A plastic head sits on top of a boat motor's shaft, and something must fill the gap between them, grip both and keep spray out. Datum: the shaft's top end, z = 0, axis vertical. The shaft is 44 mm across, with a groove 6.4 mm wide down its aft side whose floor is 19.3 mm from the axis. The head's socket tapers from 50 mm at its mouth, z = -41, to 48 mm at z = 0, and two bolts squeeze its split neck. At the socket's top a key on the head, 6 mm wide, reaches into the shaft's groove, down to z = -4. The neck's flat underside reaches a radius of 36.5 mm. It has four 5 mm drain holes on a 31 mm radius, 35 degrees either side of fore and aft, which must stay open but sheltered. A collar slides on the shaft below; its top comes up to z = -61 and stops there against this part, so reach no lower. The load is the twist of a coiled cable. Outdoors, -5 to 40 °C. Build quantity: 4,000 a year.

Grip and sealing on two surfaces at once suit rubber, and EPDM lasts in sun and salt. It is moulded as one tapered sleeve.

The bore is 43.92 mm, a light squeeze on the shaft. Outside, the sleeve follows the socket's taper and is 0.2 mm larger all round, so it tightens as the head comes down and again as the bolts close the neck. It stops 6 mm short of the shaft's top, 2 mm clear of the head's key.

A round sleeve would leave the shaft's groove as an open leak. A rib 6.6 mm wide fills it and presses 0.1 mm into its floor; it also resists twist.

Below the mouth, a flange of 36 mm radius covers the neck's underside. Four channels, 5 mm wide and 2 mm deep, lead water from the drains out sideways, while spray from below meets the flange. A tapering skirt ends 20 mm below the mouth.

The model, in CadQuery:

```python
"""Wedge between the shaft and the head, here called the cap. z = 0 is the cap's seam, 62 above the shaft's top; +X is fore."""

import math
import cadquery as cq

CAP_Z = 2199
MOTOR_Z = 143
SHAFT_D, SHAFT_L, SHAFT_LOW = 44, 1905, 89
GROOVE_W = 6.4
GROOVE_R = 19.3
NECK_LOW = -103
SOCKET_D = (50, 48)
SHAFT_TOP = MOTOR_Z + SHAFT_LOW + SHAFT_L - CAP_Z
DRAINS = (35, 145, 215, 325)
DRAIN_R = 31
DRAIN_D = 5


def slope(degrees):
    return math.tan(math.radians(degrees))


def wedge_drain(turn):
    """A drain's sheltered way out, under the cap's neck."""
    start, end, depth = DRAIN_R - DRAIN_D / 2, 40, 2
    narrowing = 2 * depth * slope(5)
    return (
        cq.Workplane("XY", origin=((start + end) / 2, 0, NECK_LOW))
        .rect(end - start, DRAIN_D)
        .workplane(offset=-depth)
        .rect(end - start - narrowing, DRAIN_D - narrowing)
        .loft(ruled=True)
        .rotate((0, 0, 0), (0, 0, 1), turn)
    )


bore, top = SHAFT_D / 2 - 0.04, SHAFT_TOP - 6
narrow = SOCKET_D[0] / 2 - (SOCKET_D[0] - SOCKET_D[1]) / 2 * (top - NECK_LOW) / (SHAFT_TOP - NECK_LOW)

wedge = (
    cq.Workplane("XZ")
    .polyline([
        (bore, NECK_LOW - 20),
        (bore, top),
        (narrow + 0.2, top),
        (SOCKET_D[0] / 2 + 0.2, NECK_LOW),
        (36, NECK_LOW),
        (35, NECK_LOW - 5),
        (28, NECK_LOW - 6),
        (25.5, NECK_LOW - 20),
    ])
    .close()
    .revolve(360, (0, 0, 0), (0, 1, 0))
    .edges("%CIRCLE")
    .filter(lambda e: round(e.radius(), 3) in (25.5, 28, 35))
    .fillet(1)
)

# stops up the shaft's groove
stop = cq.Workplane("XY", origin=(-bore - 0.5, 0, NECK_LOW - 20)).box(
    0.1 - GROOVE_R + bore + 0.5, GROOVE_W + 0.2, top - NECK_LOW + 20, centered=(False, True, False)
)
wedge = wedge.union(stop)

for turn in DRAINS:
    wedge = wedge.cut(wedge_drain(turn))

result = wedge
```
